This beam tightens the springs over both drive wheels of a robot as a lead screw pulls it down by 40 mm. Positions are from the screw's axis.

- The screw's nut has a 22 mm body and a 40 mm flange with four M4 screws on a 31 mm circle.
- Two 12 mm guide rods stand 35 mm ahead and 35 mm behind. The beam slides on them in plastic bushes of 18 mm outside diameter.
- A 20 mm rod passes freely 60 mm ahead.
- Each spring pushes up with at most 285 N on an M10 stud, 124 mm to the left and right.
- Two upright motors, 60 mm square, stand in between, centred 70 mm to each side. They rock up to 14 mm fore and aft at this height.

The shop needs 20 a year.

The motors stand exactly between the screw and the springs, so a straight bar is impossible. The beam goes round them as an E: a crosspiece ahead of both motors, a middle tongue for nut and rods, and a finger back to each stud. The crosspiece ends 16 mm ahead of the motors at rest, which covers their rocking. The tongue stays 15 mm clear of them and the fingers 10 mm.

One flat outline is quick to laser-cut. The crosspiece is 32 mm wide and 9.53 mm thick. At the tongue each spring bends it to 58 N/mm² (285 N × 99 mm / 484 mm³), and the detour adds some twist. The weakest spot is the 22.5 mm hole for the 20 mm rod: it leaves a strip of 6.75 mm ahead and one of 4.75 mm between it and the bush hole. Even if these two carried all the bending, they would see 203 N/mm² (285 N × 124 mm / 174 mm³). S235 yields at 235 N/mm², so it holds, but this spot has no metal to spare.

The two bush holes are reamed to 18 mm, the nut's four holes are tapped, and the studs get 10.5 mm holes. Zinc plating protects it from damp.

The model, in OpenSCAD:

```openscad
// Spring beam. Reaches round the wheel motors. It sinks on the lead screw, and so tightens both wheel springs. The screw's axis is at x = 0, y = 200, and ahead is -y.

$fn = 96;

SIDES = [1, -1];

T95 = 9.53;
AXLE_Y = 200;
ARM_X = 100;
ARM_W = 48;
ARM_MID = ARM_X + ARM_W / 2;
BEAM_Y = [122, 154];
FINGER_W = 28;
ROD_Y = [AXLE_Y - 35, AXLE_Y + 35];
LIFT_W = 50;
STEADY_Y = 140;
BEAM_BUSH_D = 18;
NUT_HOLE = 22.5;
NUT_SCREWS_D = 31;
CORNER_R = 8;

tip = ARM_MID + FINGER_W / 2;

module patch(xs, ys) {
    translate([min(xs), min(ys)])
        square([abs(xs[1] - xs[0]), abs(ys[1] - ys[0])]);
}

module holes(points, d) {
    for (p = points)
        translate(p) circle(d = d);
}

// Rounds the outer and the inner corners alike
module rounded(r) {
    offset(r = -r) offset(r = 2 * r) offset(delta = -r) children();
}

module plan() {
    difference() {
        rounded(CORNER_R) {
            patch([-tip, tip], BEAM_Y);
            patch([-LIFT_W / 2, LIFT_W / 2], [BEAM_Y[0], ROD_Y[1] + 16]);
            for (side = SIDES)
                patch([side * (tip - FINGER_W), side * tip], [BEAM_Y[0], AXLE_Y + 16]);
        }
        holes([[0, AXLE_Y], [0, STEADY_Y]], NUT_HOLE);
        holes([for (y = ROD_Y) [0, y]], BEAM_BUSH_D);  // H7
        holes([for (side = SIDES) [side * ARM_MID, AXLE_Y]], 10.5);
        translate([0, AXLE_Y])
            holes([for (a = [45 : 90 : 315]) NUT_SCREWS_D / 2 * [cos(a), sin(a)]], 4);
    }
}

linear_extrude(height = T95) plan();
```
